Needed: 1,500 a year of a short shaft that carries the pinion for a robot's forearm roll. A long drive tube turns it from behind.

All positions are from the shaft's driven end.

- Drive tube: splined bore, module 1, 18 teeth, 16.5 mm inside, reaching to 35.5. It is pushed on from behind and may lie 2 mrad out of line.
- Two bearings 6004 (20 × 42 × 12) in a plate, at 41 to 53 and 73 to 85. This shaft must be held endwise by them.
- Shaft seal 20 × 35 × 7 between them, at 64 to 71.
- Pinion: module 2, 19 teeth, 20 wide, bore 17, keyed 5 mm, from 114 to 134. Another gear turns beside the space from 85 to 114, so nothing there may exceed 42 mm across.

Torque peaks at 23 N m, speed at 4,750 rpm. There is oil on the pinion side and grease on the spline.

The spline rubs, a seal runs on the shaft and two bearings sit on it, so it needs hard surfaces on a tough core. It is turned from 16MnCr5, splined by hobbing, case-hardened, and ground on its seats.

A 15 mm pilot, 6 long, finds the tube's bore before the teeth meet. The spline is only 16 long, so it tolerates a slight misalignment. Behind it a 15 mm groove lets the hob run out. That is the thinnest section: 23 N m gives 35 MPa of shear.

The 20 mm seat serves both bearings and the seal. A 25 mm collar from 85 to 114 stops the front bearing and the pinion, and a circlip groove before 41 holds the rear bearing.

The pinion overhangs. Its tooth force, 23 N m / 19 mm / cos 20° = 1,290 N, acts 45 mm from the middle of the front bearing, and bends the 20 mm section to 74 MPa.

The model, in FreeCAD:

```python
"""A4 pinion shaft."""

import math
import FreeCAD as App
import Part
from FreeCAD import Vector

FOREARM = 1200  # elbow to wrist centre
LIGHT = 0.02
SEAT = 0.01
EDGE = 0.5
KEYS = {4: (4, 2.5, 1.8), 5: (5, 3, 2.3), 6: (6, 3.5, 2.8), 8: (7, 4, 3.3), 10: (8, 5, 3.3), 16: (10, 6, 4.3)}  # DIN 6885 by width: height, depth in shaft, in hub
SUN_START = -35
ARM_FRONT = 750
A4_WHEEL_WIDTH, A4_PINION_WIDTH = 18, 20
SPLINE_MODULE, SPLINE_TEETH, SPLINE_WIDTH = 1, 18, 16  # greased, and so short that a drive shaft may lie 2 mrad out of line
SPLINE_PILOT = (15, 6)
BACKLASH = 0.04  # of the module; the spline's teeth are so much thinner, for play in the tube's bore
SHAFT_D = 20
PLATE_X, HOUSING_X, A4_X, SPIGOT = ARM_FRONT - FOREARM, -410, -345, 4
A4_WHEEL_X = A4_X + SUN_START
PINION_BORE = 17
PINION_KEY = 5
COUPLING_BORE = 36


def polar(r, angle):
    return Vector(r * math.cos(math.radians(angle)), r * math.sin(math.radians(angle)), 0)


def key_seat(d, width, middle, length):
    """A DIN 6885 A keyway on the +x side of a shaft along z."""
    ends, r = (length - width) / 2, width / 2
    depth, clear = KEYS[width][1], 0.5
    x, low, high = d / 2 - depth, middle - ends, middle + ends
    outline = Part.Wire([
        Part.makeLine(Vector(x, r, low), Vector(x, r, high)),
        Part.Arc(Vector(x, r, high), Vector(x, 0, high + r), Vector(x, -r, high)).toShape(),
        Part.makeLine(Vector(x, -r, high), Vector(x, -r, low)),
        Part.Arc(Vector(x, -r, low), Vector(x, 0, low - r), Vector(x, r, low)).toShape(),
    ])
    return Part.Face(outline).extrude(Vector(depth + clear, 0, 0))


def flank(module, teeth, play):
    """(radius, half the tooth's angle) up a 20 degree involute flank, from root to tip."""
    pitch_r, pressure = module * teeth / 2, math.radians(20)
    base, root, tip = pitch_r * math.cos(pressure), pitch_r - 1.25 * module, pitch_r + module
    involute = lambda a: math.tan(a) - a
    half = lambda r: math.degrees((math.pi * module / 2 - play) / (2 * pitch_r) + involute(pressure) - involute(math.acos(min(base / r, 1))))
    return [(r, half(r)) for r in (root + (tip + 0.1 * module - root) * k / 6 for k in range(7))]


def spline_edge(points):
    curve = Part.BSplineCurve()
    curve.interpolate(points)
    return curve.toShape()


def cut_teeth(shape, module, teeth, width, start):
    """Cuts the tooth gaps of a spur gear; a tooth stands on +x."""
    side = [polar(r, 180 / teeth - a) for r, a in flank(module, teeth, BACKLASH * module)]
    other = [Vector(p.x, -p.y, 0) for p in side]
    peak = Vector(module * (teeth + 2) / 2 + 1, 0, 0)
    outline = Part.Wire([
        spline_edge(other),
        Part.makeLine(other[-1], peak),
        Part.makeLine(peak, side[-1]),
        spline_edge(side),
        Part.makeLine(side[0], other[0]),
    ])
    gap = Part.Face(outline).extrude(Vector(0, 0, width + 0.02))
    gap.translate(Vector(0, 0, start - 0.01))
    gaps = [gap.rotated(Vector(0, 0, 0), Vector(0, 0, 1), 360 * (k + 0.5) / teeth) for k in range(teeth)]
    return shape.cut(gaps)


PINION_X = PLATE_X - SPIGOT - COUPLING_BORE - 5
PINION_SEAT, PINION_END = SHAFT_D + SEAT, PINION_BORE + LIGHT


def pinion_blank(wheel_x):
    """The shaft of a wrist pinion, from the coupling's end."""
    clip, teeth = PLATE_X - SPIGOT - PINION_X, wheel_x - 1 - PINION_X
    pilot_r, pilot_end = SPLINE_PILOT[0] / 2, SPLINE_PILOT[1]
    front_r, seat_r, collar_r, end_r = (SHAFT_D - 0.1) / 2, PINION_SEAT / 2, 25 / 2, PINION_END / 2
    housing, end = HOUSING_X - PINION_X, teeth + A4_PINION_WIDTH
    points = [
        (0, 0),
        (pilot_r - EDGE, 0),
        (pilot_r, EDGE),
        (pilot_r, pilot_end),
        (front_r - EDGE, pilot_end),
        (front_r, pilot_end + EDGE),
        # the hob's run-out
        (front_r, pilot_end + SPLINE_WIDTH),
        (pilot_r, pilot_end + SPLINE_WIDTH),
        (pilot_r, COUPLING_BORE),
        (front_r, COUPLING_BORE),
        # a DIN 471 groove
        (front_r, clip - 1.3),
        (19 / 2, clip - 1.3),
        (19 / 2, clip),
        (seat_r, clip),
        (seat_r, housing),
        (collar_r - EDGE, housing),
        (collar_r, housing + EDGE),
        (collar_r, teeth - EDGE),
        (collar_r - EDGE, teeth),
        (end_r, teeth),
        (end_r, end - EDGE),
        (end_r - EDGE, end),
        (0, end),
        (0, 0),
    ]
    section = Part.Face(Part.makePolygon([Vector(r, 0, z) for r, z in points]))
    return section.revolve(Vector(0, 0, 0), Vector(0, 0, 1), 360)


def pinion_key(wheel_x):
    return key_seat(PINION_BORE, PINION_KEY, wheel_x + A4_WHEEL_WIDTH / 2 - PINION_X, 16)


wheel_x = A4_WHEEL_X

shaft = pinion_blank(wheel_x)
shaft = cut_teeth(shaft, SPLINE_MODULE, SPLINE_TEETH, SPLINE_WIDTH, SPLINE_PILOT[1])
shaft = shaft.cut(pinion_key(wheel_x))

result = shaft
Part.show(result)
```
